One shaft carries a servo motor's rotor and drives the customer's hub at up to 1500 rpm and 50 Nm, with 1500 N across it at -41 mm and 500 N along it. Stations run rearward from the mounting face. The output is 35 k6 from -82 mm, with a 10 x 8 x 60 key, and a pushed-on hub must stop at -5 mm; a seal lip runs on 40 mm at about 0. A 6208 (40 mm bore) sits from 9 to 27 mm, fixed both ways, with a 40 x 1.75 retaining ring in front. The rotor, bored 50 mm, fills 86 to 262 mm, with a 14 x 9 x 100 key at its middle. A 6206 (30 mm bore) starts at 308 mm and is pushed forward. An encoder hub has a 12 H7 bore that ends at 354 mm, and is held by a central M5 screw. Yearly need: 300.

Assembly sets the order of diameters: they fall from a 56 mm collar toward both ends, so each piece slides on from its own side. The collar stops the rotor at 86 mm, a 48 mm neck backs the front bearing at 27 mm, and a 38 mm neck stops the rear one at 308 mm.

The standard shaft end sets the size, not strength. At the 37.5 mm retaining-ring groove the moment is 1500 N × 50 mm, which gives 14 MPa before the notch effect. I use hardened and tempered 42CrMo4 bar, turned, then ground between centres so that all seats share one axis. Undercuts 0.3 mm deep let the wheel run out at the bearing, rotor and encoder shoulders. The rotor seat is 50.05 mm for a shrink fit, and the bearing seats are 0.01 mm over size. The rear centre opens into the M5 thread.

CAD program (OpenSCAD, mm):

```openscad
// Shaft.

$fn = 96;
eps = 0.01;

PILOT_H = 4;
BREAK = 0.5;  // broken edges
LEAD = 1;  // lead-in chamfers
STUB_THREAD = 5;
PITCH = 0.8;  // ISO 261 coarse thread
BODY_THREAD = 15;
SHEET = 0.5;
SHEETS = 320;
STACK_AT = 94;
STACK_L = SHEET * SHEETS;
UNDERCUT_W = 2.5;  // DIN 509 E
UNDERCUT_DEPTH = 0.3;
UNDERCUT_FILLET = 0.8;
HUB_BORE = 50;
HUB_SHRINK = 0.05;
RING_T = 8;
HUB_KEY = [14, 9, 100];
HUB_KEY_DEPTH = 5.5;
FRONT_BEARING = [40, 80, 18];  // ISO 15 size 6208
FRONT_BEARING_AT = 9;
REAR_BEARING = [30, 62, 16];  // ISO 15 size 6206
REAR_BEARING_AT = 308;
BEARING_GRIP = 0.01;
SHAFT_CLIP = [37.5, 1.85, 1.75];  // DIN 471-40: groove, its width, thickness
CLIP_PLAY = 0.05;
SHAFT_D = 35;
SHAFT_OUT = 82;
SHAFT_FILLET = 1;
SHOULDER_AT = -PILOT_H - 1;  // a hub that is pushed home clears pilot and seal
KEY_H = 8;
KEY_DEPTH = 5;
KEYWAY_W = 9.97;
KEYWAY_L = 65;
CENTRE_D = 3.15;  // DIN 332 A
CENTRE_MOUTH = 7.5;
CENTRE_DEPTH = 7;
FRONT_NECK_D = 48;
COLLAR_D = 56;
COLLAR_L = 8;
REAR_NECK_D = 38;
TAIL_D = 20;
TAIL_END_AT = 334;
STUB_D = 12;
SHAFT_END_AT = 354;
STUB_PLAY = 0.01;  // the stub is ground g6 for the encoder's H7 hub
STUB_MOUTH = 7;
RING_AT = STACK_AT - RING_T;
SHAFT_STEPS = [  // diameter, station of its rear end
    [SHAFT_D + BEARING_GRIP, SHOULDER_AT],
    [FRONT_BEARING[0] + BEARING_GRIP, FRONT_BEARING_AT + FRONT_BEARING[2]],
    [FRONT_NECK_D, RING_AT - COLLAR_L],
    [COLLAR_D, RING_AT],
    [HUB_BORE + HUB_SHRINK, STACK_AT + STACK_L + RING_T + 2 * LEAD],
    [REAR_NECK_D, REAR_BEARING_AT],
    [REAR_BEARING[0] + BEARING_GRIP, REAR_BEARING_AT + REAR_BEARING[2] + LEAD],
    [TAIL_D, TAIL_END_AT],
    [STUB_D - STUB_PLAY, SHAFT_END_AT],
];

// The fillet at the foot of a shoulder; way is +1 if the seat lies behind the shoulder, -1 if before it.
function foot(r, shoulder, way, size = SHAFT_FILLET) =
    let (step = 360 / $fn)
    [for (i = [0 : $fn / 4])
        let (a = way < 0 ? i * step : 90 - i * step)
        [r + size * (1 - cos(a)), shoulder + way * size * (1 - sin(a))]];

function undercut(r, shoulder, way) =
    let (
        floor_r = r - UNDERCUT_DEPTH,
        start = [r, shoulder + way * UNDERCUT_W],
        ramp = [floor_r, shoulder + way * (UNDERCUT_W - 3 * UNDERCUT_DEPTH)],
        corner = foot(floor_r, shoulder, way, UNDERCUT_FILLET)
    )
    way < 0 ? concat([start, ramp], corner) : concat(corner, [ramp, start]);

function front_end(r, at, size = BREAK) = [[r - size, at], [r, at + size]];

function rear_end(r, at, size = BREAK) = [[r, at - size], [r - size, at]];

// Corners (radius, z) along the shaft. Ground seats end in an undercut at their shoulder; the output ends in a fillet.
function shaft_contour() =
    let (
        r = [for (s = SHAFT_STEPS) s[0] / 2],
        out = r[0], seat = r[1], neck = r[2], collar = r[3], hub = r[4],
        rear_neck = r[5], rear_seat = r[6], tail = r[7], stub = r[8],
        z = concat([-SHAFT_OUT], [for (s = SHAFT_STEPS) s[1]])
    )
    concat(
        front_end(out, z[0]), foot(out, z[1], -1),
        front_end(seat, z[1]), undercut(seat, z[2], -1),
        front_end(neck, z[2]), foot(neck, z[3], -1),
        front_end(collar, z[3]), rear_end(collar, z[4]),
        undercut(hub, z[4], 1), rear_end(hub, z[5], LEAD),
        foot(rear_neck, z[5], 1), rear_end(rear_neck, z[6]),
        undercut(rear_seat, z[6], 1), rear_end(rear_seat, z[7], LEAD),
        foot(tail, z[7], 1), rear_end(tail, z[8]),
        undercut(stub, z[8], 1), rear_end(stub, z[9])
    );

// A round-ended slot along z, from y = floor_y outwards.
module keyway(length, width, height, floor_y, at) {
    translate([0, floor_y + height, at])
        rotate([90, 0, 0])
            linear_extrude(height)
                hull()
                    for (side = [-1, 1])
                        translate([0, side * (length - width) / 2])
                            circle(d = width);
}

// A blind hole, down from the origin.
module hole(d, depth) {
    translate([0, 0, -depth])
        cylinder(d = d, h = depth + eps);
}

module countersink(mouth, angle = 60) {
    depth = mouth / 2 / tan(angle / 2);
    translate([0, 0, -depth])
        cylinder(r1 = 0, r2 = mouth / 2 + eps * tan(angle / 2), h = depth + eps);
}

// A blind metric thread, down from the origin.
module tapped(size, depth) {
    hole(size, depth);
    hole(size - PITCH, depth + 3 * PITCH);
}

module clip_groove() {
    translate([0, 0, FRONT_BEARING_AT - SHAFT_CLIP[2] - CLIP_PLAY])
        linear_extrude(SHAFT_CLIP[1])
            difference() {
                circle(d = FRONT_NECK_D);
                circle(d = SHAFT_CLIP[0]);
            }
}

difference() {
    rotate_extrude()
        polygon(concat([[0, -SHAFT_OUT]], shaft_contour(), [[0, SHAFT_END_AT]]));

    clip_groove();

    keyway(2 * KEYWAY_L, KEYWAY_W, KEY_H, SHAFT_D / 2 - KEY_DEPTH, -SHAFT_OUT);
    keyway(HUB_KEY[2], HUB_KEY[0], HUB_KEY[1], HUB_BORE / 2 - HUB_KEY_DEPTH, STACK_AT + STACK_L / 2);

    translate([0, 0, -SHAFT_OUT])
        mirror([0, 0, 1]) {
            hole(CENTRE_D, CENTRE_DEPTH);
            countersink(CENTRE_MOUTH);
        }

    translate([0, 0, SHAFT_END_AT]) {
        countersink(STUB_MOUTH);
        tapped(STUB_THREAD, BODY_THREAD);
    }
}
```
